This is the left side wall of the cover over one drive of a ball-shaped simulator, the one that also holds the on/off switch. Measured outward from the machine's middle and up from the floor, it is fixed to a frame tube with M5 threads at 210, 760 and 1,050 mm out, all 135 mm up. Its front edge meets a bent front cover that runs from (1,185, 100) to (1,037, 702) and on to (902, 790). The ball's centre is 1,080 mm up over the middle, and in the plane of this wall the ball has a radius of 867 mm; it turns at speed and must not be touched. The switch snaps into an opening of 90 × 34 mm centred at (957, 466). The wall carries only itself, the switch and passing knocks from feet. Twelve are needed a year.

With no load to carry, the wall can be thin: 1.5 mm of 5052 aluminium. A flat sheet of that size would drum and dent, so I raise bars 34 × 2.5 mm and 1 mm high all over it, in cells of five turned alternately 45° left and right.

Twelve a year don't pay for a press tool. A turret press punches the holes, parts the outline and embosses the bars one by one with standard-sized tools.

The upper edge is a single arc through (141, 184), (600, 386) and (902, 790). It stays 40 mm from the ball at the inner end and 80 mm at the peak. The bars keep clear of the three 5.5 mm screw holes and of the switch opening, so that screw heads and the switch's rim lie on flat sheet.

The model, in build123d:

```python
"""Switch pod side. The finished wall lies flat: -x is outward from the machine's middle, y is up from the floor, and the bars rise toward +z, the cover's outside."""

from functools import cache
from math import cos, radians, sin, sqrt
from build123d import *

COVER_T = 1.5
SKIRT_Z = 100
TOE, KNEE, PEAK, CRADLE, HEEL = (1185, SKIRT_Z), (1037, 702), (902, 790), (600, 386), (141, 184)
TREAD_CELL, TREAD_BARS, TREAD_PITCH, TREAD = 48, 5, 8.5, (34, 2.5, 1)
COVER_SCREWS, COVER_SCREW_Z = (210, 760, 1050), 135
SWITCH_AT, SWITCH_HOLE = (957, 466), (90, 34)
CLEAR = {3: 3.4, 4: 4.5, 5: 5.5, 6: 6.6, 8: 9, 10: 11}


def polar(r, angle):
    return r * cos(radians(angle)), r * sin(radians(angle))


def treads(flat, keep_clear=()):
    """x, y and angle of each bar that fits on a flat face: cells of five, turned by turns."""
    long, wide, high = TREAD
    with BuildSketch() as room:
        add(flat)
        offset(amount=-4 * COVER_T, kind=Kind.INTERSECTION)
    face, box, bars = room.face(), flat.bounding_box(), []
    cells = round(box.diagonal / TREAD_CELL / 2) + 1
    for i in range(-cells, cells + 1):
        for j in range(-cells, cells + 1):
            middle, angle = box.center() + Vector(i - j, i + j) * (TREAD_CELL / sqrt(2)), 45 if (i + j) % 2 else -45
            for k in range(TREAD_BARS):
                at = middle + Vector(polar((k - TREAD_BARS // 2) * TREAD_PITCH, angle + 90))
                points = [at + Vector(polar(step * (long / 2 + high), angle)) for step in (-1, -0.5, 0, 0.5, 1)]
                if box.min.X < at.X < box.max.X and box.min.Y < at.Y < box.max.Y and all(face.is_inside(p) for p in points[::4]) \
                        and all(abs(p.X - x) > dx or abs(p.Y - y) > dy for p in points for x, y, dx, dy in keep_clear):
                    bars.append((round(at.X, 2), round(at.Y, 2), angle))
    return bars


def embossed(sheet, *fields):
    """The sheet with its bars raised. A field is a list of bars and the place of the flat underside that they stand on."""
    long, wide, high = TREAD
    foot = Wire.make_rect(long + 2 * high, wide + 2 * high)
    hood = Solid.make_loft([foot, Pos(0, 0, high) * Wire.make_rect(long, wide)], True).faces().sort_by(Axis.Z)[1:]
    faces = list(sheet.faces())
    for bars, onto in fields:
        for z in (0, COVER_T):
            level = Plane(onto).offset(z)
            flat = next(f for f in faces if f.geom_type == GeomType.PLANE and f.is_coplanar(level))
            places = [onto * Pos(x, y, z) * Rot(0, 0, angle) for x, y, angle in bars]
            faces.remove(flat)
            faces += [Face(flat.outer_wire(), [*flat.inner_wires(), *(place * foot for place in places)]), *(place * face for place in places for face in hood)]
    return Part([Solid(Shell(faces))])


SIDE_HOLES = [(x, COVER_SCREW_Z) for x in COVER_SCREWS]


def pod_side_outline():
    with BuildSketch() as outline:
        with BuildLine():
            Polyline(HEEL, (HEEL[0], SKIRT_Z), TOE, KNEE, PEAK)
            ThreePointArc(PEAK, CRADLE, HEEL)
        make_face()
    return outline.sketch


@cache
def side_treads(switch):
    clear = [(x, y, 12, 12) for x, y in SIDE_HOLES] + [(*SWITCH_AT, SWITCH_HOLE[0] / 2 + 16, SWITCH_HOLE[1] / 2 + 14)] * switch
    return treads(pod_side_outline(), clear)


@cache
def pod_side(switch):
    with BuildPart() as side:
        extrude(pod_side_outline(), amount=COVER_T)
        with Locations(*SIDE_HOLES):
            Hole(CLEAR[5] / 2)
        if switch:
            with Locations(SWITCH_AT):
                Box(*SWITCH_HOLE, 3 * COVER_T, mode=Mode.SUBTRACT)
    return embossed(side.part, (side_treads(switch), Location()))


result = mirror(pod_side(True), Plane.YZ)
```
